This shell closes the last pole of a four-pole breaker and is its exposed side. It goes on after all loose parts are laid in the opposite half, and must keep them there.

Datum: rail centre line at the back; x to the load end, y to the front, z outward from the seam. Room: z = 9 mm.

- Opposite half: six lips, 0.7 mm thick and 2 mm high, and four sleeves, 4.8 mm diameter and 5 mm high, at (±19, 61), (-30, 10), (18.6, 11.8). A 2.8 mm rivet runs through each.
- 2 mm pins to z = 8 at (9, 61) and (-7.5, 48); the second is live.
- Contact arm on that second pin, face at z = 0.75.
- Loose wire link, outer face at z = 6.7, sweeping between the handle and x = -10.
- M5 terminal screws at x = ±31.5, heads 7.7 mm, captive.

IP20, -5 to +40 °C. 500,000 a year.

Closing the pole is only half the job: two parts need features of their own to hold them sideways. A 4.2 mm tube round the contact arm's pin reaches down to z = 0.9, which leaves the arm 0.15 mm of play. Two low ribs end at z = 6.85, 0.15 mm above the link, so its legs can't climb out of their holes. A pocket in the handle cheek gives the link the same room at OFF.

Sockets 4.95 mm wide and 5.15 mm deep take the sleeves, and grooves 2.1 mm deep take the lips. The rivet heads sit in recesses 1.5 mm deep.

The pin holes are blind, with about 0.75 mm of plastic left over the live pin. Each screw well narrows to 7.2 mm above the 7.7 mm head, so the screw stays in.

It is injection moulded in flame-retardant PA6 with 1.4 mm walls and 0.6° draft. The seam cuts the wells and wire mouths, so the mould pulls straight.

The part in build123d (millimetres):

```python
"""End cover."""

from functools import cache
from build123d import *

PITCH = 18
WALL, DRAFT, ROOT_R = 1.4, 0.6, 0.35
HALF = PITCH / 2
FLOOR = HALF - WALL
END, FOOT, NOSE = 39, 37.2, 22.5  # the nose is 45 wide, for a DIN 43880 cover window
SHOULDER, TOP = 42, 64.5
RAIL, RAIL_FLOOR = 17.7, 5.5  # hat rail IEC 60715 TH35: recess 35.4, lips 1 thick
BACK = [(-FOOT, 0), (-31.8, 0), (-29.2, 1), (-27.5, 0), (-RAIL, 0), (-RAIL, RAIL_FLOOR), (RAIL, RAIL_FLOOR), (RAIL, 0), (FOOT, 0)]
FLANK = [(FOOT, 9.5), (END, 15.5), (END, SHOULDER), (NOSE, SHOULDER), (NOSE, TOP)]
OUTLINE = BACK + FLANK + [(-x, y) for x, y in reversed(FLANK)]
HOOK = [(-18.5, 0), (-RAIL, 0), (-16.3, 1.2), (-16.2, 3.7), (-RAIL, 4.4), (-18.5, 4.4)]
LUG, LUG_HOLE, LUG_Z = (22, 26.2, 41.5, 44.7), (24.4, 43.3), 3.1
CHEEK_R, CHEEK_Z, LOCK_HOLE = 7.8, (5.4, 7.6), (9, 66.9)
PANEL, MARK_DEPTH = (-10.2, 14.3, 7.8, 62.2), 0.15
PORT, PORT_D, MAKER_SPOT = (-16.5, 47.5), 7.4, (29, 7.2)
VENT, VENT_Z = (-38, -35, 4.5, 6.5), 6
EXHAUST = (35, 39, 10.5, 12.5)  # behind the chute
RIVETS = [(-19, 61), (19, 61), (-30, 10), (18.6, 11.8)]
RIVET_D = 2.8
RIVET_SEAT = 5.2
RIVET_SINK = 1.5
SLEEVE_D, SLEEVE_H, SOCKET_D, PAD_Z = 4.8, 5, 6.5, 6.2  # the base sleeves each rivet into the cover: 7 of creepage from live metal
TERMINAL, WELL_D, RING_D, RING_TOP = 31.5, 7.2, 9.4, 43.5
MOUTH_Y, MOUTH_Z, THROAT = (18.7, 27.4), 4, 36
HOOD, HOOD_Z, HOOD_GROOVE = (END - 0.5, END + 1, 27.2, 32.2), 5.7, (38.2, 41, 29.8, 31)
CAGE_Y = 19
HEAD_D = 7.7
AXLE = (9, 61)
WINDOW = 6.35  # half length; the stalk's root meets its ends at ON, and 10 degrees beyond OFF
DRUM_R = 6.5
DRUM_Z = 5.2
PIN_D = 2
PIN_L = 16
PLAY = 0.2
FIT = 0.15
LINK_D = 1.4
LINK_Z = 6
LINK_ROOM = LINK_Z + LINK_D / 2 + 0.15
PIVOT = (-7.5, 48)
ARM_T = 1.5
ADJUSTER = (-24.2, 5.3)
NUT_X = -27.2
TERMINAL_RIBS = [(25.7, 26.85, 17.9, 41, 0), (26, 38, 17.9, CAGE_Y, 0), (36.15, 38, 18, 33, 0), (26, 38, 38.5, 39.6, 0), (28.6, 29.7, 18, 39, 5.15), (33.3, 34.4, 18, 39, 5.15)]
RIBS = [
    (-2.2, 22, 30.35, 31.6, 0), (21.2, 22.4, 25.5, 31.2, 0), (22, 26, 25.5, 26.6, 0),  # roof of the arc chamber
    (-3.15, -2, 28, 31.1, 0), (-5.4, -4.25, 28, 31.1, 2.2), (8, 9.1, 29.2, 31, 3.1),  # fixed contact
    (-3, 13, 10.1, 11.25, 0), (0.8, 1.9, 11, 17, 3), (12, 13.1, 11, 12.3, 4.1),  # roof of the gas duct, seat of the arc runner
    (15.1, 16.2, 13.5, 29.3, 4.2), (0.8, 1.9, 22, 26, 4.2), (1, 16, 16, 17.1, 5.9), (1, 16, 24, 25.1, 5.9),  # chute
    (0.2, 12.8, 44, 45.55, 3.9), (-0.4, 13.4, 44, 44.9, 3.9), (10, 11.1, 44.5, 48.5, 3), (2.5, 3.6, 44.5, 47.5, 3), (18.05, 19.2, 37, 43, 0),  # yoke, bobbin
    (-28.4, -27.3, 1, 9, 0), (-27.6, -24.5, 1, 2.75, 0), (-27.6, -25.2, 7.85, 9, 0), (-25.1, -24.1, 1, 3.7, 0), (-27.6, -25.2, 2, 8.5, 3),  # nut
    (18.5, 36.5, 6.9, 8, 0), (30, 31.1, 3.5, 7.5, 0), (25, 26.1, 3.2, 7.5, 1.8)]  # clip
ROOMS = [(25, 37, 27.35, 28.65, 3.1), (-37, -25, 27.35, 28.65, 3.1), (0, 2.5, 11.25, 12.35, 4.1), (0, 13, 45.55, 46.65, 4.9), (17, 20, 1.4, 4.45, 5.2), (35, 38, 1.4, 3.7, 5.2)]
LIPS = [(-19.2, 17, 6.3, 7), (-19.2, -18.5, 0.8, 7), (-27, -18.5, 0.8, 1.5), (-21.7, -21, 41.5, 56), (21, 21.7, 41.5, 56), (-15, -5, 63, 63.7)]
LIP_H, LIP_PLAY = 2, 0.1
LIP_SEATS = [(x0 - LIP_PLAY, x1 + LIP_PLAY, y0 - LIP_PLAY, y1 + LIP_PLAY) for x0, x1, y0, y1 in LIPS]
level = Plane.XY.offset


def rect(x0, x1, y0, y1, mode=Mode.ADD):
    Polygon((x0, y0), (x1, y0), (x1, y1), (x0, y1), mode=mode)


def discs(d, *centres, mode=Mode.ADD):
    with Locations(*centres):
        Circle(d / 2, mode=mode)


def near(sketch, *points):
    return [sketch.vertices().sort_by_distance((*point, 0))[0] for point in points]


@cache
def case_outside():
    """The solid body of a half shell, from the seam outward."""
    with BuildPart() as fittings:
        with Locations(Pos(TERMINAL, SHOULDER - 0.5) * Rot(X=-90)):
            Cylinder(RING_D / 2, RING_TOP - SHOULDER + 0.5, align=(Align.CENTER, Align.CENTER, Align.MIN))
        fillet(fittings.edges().filter_by(GeomType.CIRCLE).sort_by(Axis.Y)[-1], 0.5)
        split(bisect_by=Plane.XY)
        with BuildSketch():
            rect(*LUG)
        extrude(amount=LUG_Z, taper=DRAFT)
        with BuildSketch():
            discs(1.4, LUG_HOLE)
        extrude(amount=LUG_Z, mode=Mode.SUBTRACT)
        with BuildSketch():  # hood over the wire entry
            rect(*HOOD)
        extrude(amount=HOOD_Z, taper=DRAFT)
    with BuildPart() as cheek:
        with BuildSketch(level(CHEEK_Z[0])):
            discs(2 * CHEEK_R, AXLE)
        extrude(amount=CHEEK_Z[1] - CHEEK_Z[0])
        fillet(cheek.edges().sort_by(Axis.Z)[-1], 0.8)
    with BuildPart() as half:
        with BuildSketch() as side:
            Polygon(*OUTLINE)
            Polygon(*HOOK)
            fillet(near(side, (-NOSE, TOP), (RAIL, 0)), 2)
            fillet(near(side, (NOSE, TOP), (-END, SHOULDER), (END, SHOULDER), (-FOOT, 0), (FOOT, 0)), 0.8)
        extrude(amount=HALF, taper=DRAFT)
        add([fittings.part, fittings.part.mirror(Plane.YZ), cheek.part])
        with BuildSketch(level(HALF)):
            discs(RIVET_SEAT, *RIVETS)
        extrude(amount=-RIVET_SINK, mode=Mode.SUBTRACT)
        with BuildSketch(level(HALF)) as marks:
            rect(*PANEL)
            fillet(marks.vertices(), 1.5)
            discs(PORT_D, PORT, MAKER_SPOT)
            with Locations(PORT):
                SlotOverall(5.6, 1.8, rotation=30, mode=Mode.SUBTRACT)
        extrude(amount=-MARK_DEPTH, mode=Mode.SUBTRACT)
        with BuildSketch(level(HALF)):  # the rail recess is relieved at the side wall
            rect(RAIL - 1, RAIL + 1.5, -1, RAIL_FLOOR)
        extrude(amount=-WALL / 2, mode=Mode.SUBTRACT)
    return half.part


@cache
def terminal_openings():
    """Screw well and wire entry at the load end."""
    back, front, _, top = HOOD_GROOVE
    with BuildPart() as cuts:
        with BuildSketch():
            Polygon((0, 38), (HEAD_D / 2 + 0.15, 38), (HEAD_D / 2 + 0.15, 40.6), (WELL_D / 2, 40.8), (WELL_D / 2, 44), (0, 44))
        revolve(axis=Axis.Y)
    with BuildPart() as entry:
        with BuildSketch():
            Polygon((THROAT, MOUTH_Y[0]), (front, MOUTH_Y[0]), (front, top), (back, top), (back, MOUTH_Y[1]), (THROAT, MOUTH_Y[1]))
        extrude(amount=MOUTH_Z, taper=DRAFT)
        with BuildSketch():  # blind groove under the hood
            rect(*HOOD_GROOVE)
        extrude(amount=MOUTH_Z + 0.8, taper=DRAFT)
        for x, y, z in ((END - 1.1, MOUTH_Y[0] + 0.1, MOUTH_Z - 0.1), (END, 17, MOUTH_Z + 1)):  # funnel
            with BuildSketch(Plane.YZ.offset(x)):
                Polygon((y, 0), (27.15, 0), (27.15, z), (y + 0.08, z))
        loft()
        add(cuts.part.moved(Pos(TERMINAL, 0)))
    return entry.part


@cache
def half_shell():
    """What base and cover have in common, drawn as the cover."""
    with BuildPart() as room:
        with BuildSketch() as side:
            Polygon(*OUTLINE)
            offset(amount=-WALL, kind=Kind.INTERSECTION)
            fillet(near(side, (-NOSE, TOP), (NOSE, TOP)), 1.6)
        extrude(amount=FLOOR, taper=DRAFT)
        fillet(room.faces().sort_by(Axis.Z)[-1].edges(), ROOT_R)
    with BuildPart() as half:
        add(case_outside())
        add(room.part, mode=Mode.SUBTRACT)
        with BuildSketch():  # handle window
            rect(AXLE[0] - WINDOW, AXLE[0] + WINDOW, AXLE[1], TOP + 1)
            discs(2 * DRUM_R + 0.7, AXLE)
        extrude(amount=CHEEK_Z[0], taper=DRAFT, mode=Mode.SUBTRACT)
        with BuildSketch():  # room for the handle spring
            discs(6.8, AXLE)
        extrude(amount=LINK_ROOM, mode=Mode.SUBTRACT)
        for *outline, z in RIBS + TERMINAL_RIBS + [(-b, -a, *rest) for a, b, *rest in TERMINAL_RIBS] + [(*seat, 0) for seat in LIP_SEATS]:
            with BuildSketch(level(FLOOR)):
                rect(*outline)
            extrude(amount=z - FLOOR, taper=DRAFT)
        for d, centres, z in ((RIVET_SEAT + WALL, RIVETS, PAD_Z), (5.4, RIVETS, 0), (4.4, [AXLE], CHEEK_Z[0]), (4.2, [PIVOT], 5.4)):
            with BuildSketch(level(FLOOR)):
                discs(d, *centres)
            extrude(amount=z - FLOOR, taper=DRAFT)
        with BuildSketch(level(HALF)):
            discs(RIVET_SEAT, *RIVETS)
        extrude(amount=-RIVET_SINK, mode=Mode.SUBTRACT)
        for *outline, z in ROOMS + [(*EXHAUST, VENT_Z), (*VENT, VENT_Z)]:
            with BuildSketch():
                rect(*outline)
            extrude(amount=z, taper=DRAFT, mode=Mode.SUBTRACT)
        with BuildSketch():
            discs(RIVET_D + PLAY, *RIVETS)
            discs(1.3, LOCK_HOLE)
        extrude(amount=HALF, mode=Mode.SUBTRACT)
        with BuildSketch():
            discs(PIN_D + 0.05, AXLE, PIVOT)
        extrude(amount=PIN_L / 2 + 0.1, mode=Mode.SUBTRACT)
        with Locations((NUT_X - 1, ADJUSTER[1])):
            Cylinder(1.4, 2, rotation=(0, 90, 0), mode=Mode.SUBTRACT)
        add([terminal_openings(), terminal_openings().mirror(Plane.YZ)], mode=Mode.SUBTRACT)
    return half.part


with BuildPart() as cover:
    add(half_shell())
    with BuildSketch(level(PAD_Z)):
        discs(SOCKET_D, *RIVETS)
    extrude(amount=-PAD_Z, taper=DRAFT)
    with BuildSketch():
        discs(SLEEVE_D + FIT, *RIVETS)
    extrude(amount=SLEEVE_H + FIT, taper=DRAFT, mode=Mode.SUBTRACT)
    with BuildSketch():
        discs(RIVET_D + PLAY, *RIVETS)
    extrude(amount=PAD_Z, mode=Mode.SUBTRACT)
    with BuildSketch():
        for seat in LIP_SEATS:
            rect(*seat)
    extrude(amount=LIP_H + 0.1, mode=Mode.SUBTRACT)
    with BuildSketch():
        rect(*VENT)
    extrude(amount=FLOOR, taper=DRAFT, mode=Mode.SUBTRACT)
    with BuildSketch(level(FLOOR)):  # keeps the contact arm on its pin
        discs(4.2, PIVOT)
        discs(PIN_D + 0.05, PIVOT, mode=Mode.SUBTRACT)
    extrude(amount=ARM_T / 2 + 0.15 - FLOOR, taper=DRAFT)
    with BuildSketch(level(FLOOR)):  # keeps the link in its holes
        rect(-3.5, -2.4, 54.5, 61)
        rect(0.5, 1.6, 57, 63.5)
    extrude(amount=LINK_ROOM - FLOOR)
    with BuildSketch(level(DRUM_Z)):  # room for the link in the cheek
        Polygon((1.2, 62.5), (7.8, 62.5), (7.8, 65.7), (7.1, 66.4), (6.3, 66.4))
    extrude(amount=LINK_ROOM - DRUM_Z, mode=Mode.SUBTRACT)

result = cover.part
```
